- A tap changer's fixed bar is cut in two to let the drive shaft through. At each cut end one of these parts joins the bar to the drive's cage.
- Datum: the bar's cut end, front face and mid-height. "Inward" is towards the shaft.
- Bar: laminate, 10 mm thick, 70 high. It has two 6.6 holes 9 from its end, 19 above and below mid-height, for M6 screws from the front.
- Cage: two plates lie flush with the bar's upper and lower edges. Each has two countersunk M6 holes 6 inward, at 0 and 17 behind the bar's front face.
- Pinion: 75 across the tips, on an upright axis 51 inward and 5 in front of the bar's front face.
- A rack slides past with its tooth tips 26.5 behind the bar's front face.
- Load: 470 N along the bars, either way (estimate).
- Oil at 110 °C; the laminate shrinks in drying.
- 600 a year, the same part for both ends.

The post must push on the bar's end, hold its back and space the plates, all beside a turning pinion. It is a stepped block of aluminium 6061-T6, sawn and then milled. The step is open, so a plain cutter reaches it.

The nose is 12 mm wide and stands across the bar's end. When the drive pushes that way, the 470 N goes straight into the end face, 470 / (10 × 70) = 0.7 MPa, and not through the screws. The nose clears the pinion's tips by 1.7 mm.

The tongue runs 26 mm along the back of the bar. At 14 mm thick it gives the two M6 screws a long thread in metal and still passes the rack with 2.5 mm to spare.

The post is 70 mm high, like the bar, so the plates lie flat on both. Each end has two M6 holes 18 mm deep. Top and bottom are alike, so turned over, the same post fits the other bar.

The part in build123d (millimetres):

```python
"""Post. The bar's end butts on x = 0 and lies on the tongue."""

import math
from build123d import *

SIDES = (-1, 1)
CORE = {5: 4.2, 6: 5, 8: 6.8}  # tap drills
BAR_H = 70
BAR_T = 10
BAR_GAP = 51
DRIVE_FOOT_X = 60
FOOT_SCREWS = 38
POST_NOSE, POST_FRONT, POST_BACK, POST_TONGUE, POST_R, POST_DEPTH = 12, 6, 24, 26, 5, 18
POST_SCREW_YS = (0, 17)


def point_of(d):
    """Length of a 118 degree drill's point."""
    return d / 2 / math.tan(math.radians(59))


def turned(outline):
    """A solid about Z from its half section, as (diameter, z)."""
    with BuildPart() as body:
        with BuildSketch(Plane.XZ):
            Polygon(*[(d / 2, z) for d, z in outline], align=None)
        revolve(axis=Axis.Z)
    return body.part


def drilled(d, depth, thread=None):
    """The room of a blind hole that runs down from z = 0; a thread stops short of the bottom."""
    mouth = [(d, 0)] if thread is None else [(thread, 0), (thread, 1.5 - depth), (d, 1.5 - depth)]
    return turned([(0, 0), *mouth, (d, -depth), (0, -depth - point_of(d))])


def tapped(m, depth):
    return drilled(CORE[m], depth, m)


with BuildPart() as post:
    with BuildSketch() as section:
        Polygon((-POST_NOSE, -POST_FRONT), (0, -POST_FRONT), (0, BAR_T), (POST_TONGUE, BAR_T), (POST_TONGUE, POST_BACK), (-POST_NOSE, POST_BACK), align=None)
        fillet(section.vertices().group_by(Axis.Y)[0], POST_R)
    extrude(amount=BAR_H / 2, both=True)
    with Locations(*[Plane((-POST_NOSE / 2, y, side * BAR_H / 2), z_dir=(0, 0, side)) for side in SIDES for y in POST_SCREW_YS]):
        add(tapped(6, POST_DEPTH), mode=Mode.SUBTRACT)
    with Locations(Plane.XZ), Locations(*[(DRIVE_FOOT_X - BAR_GAP, side * FOOT_SCREWS / 2) for side in SIDES]):
        Hole(6 / 2)  # M6

result = post.part
```
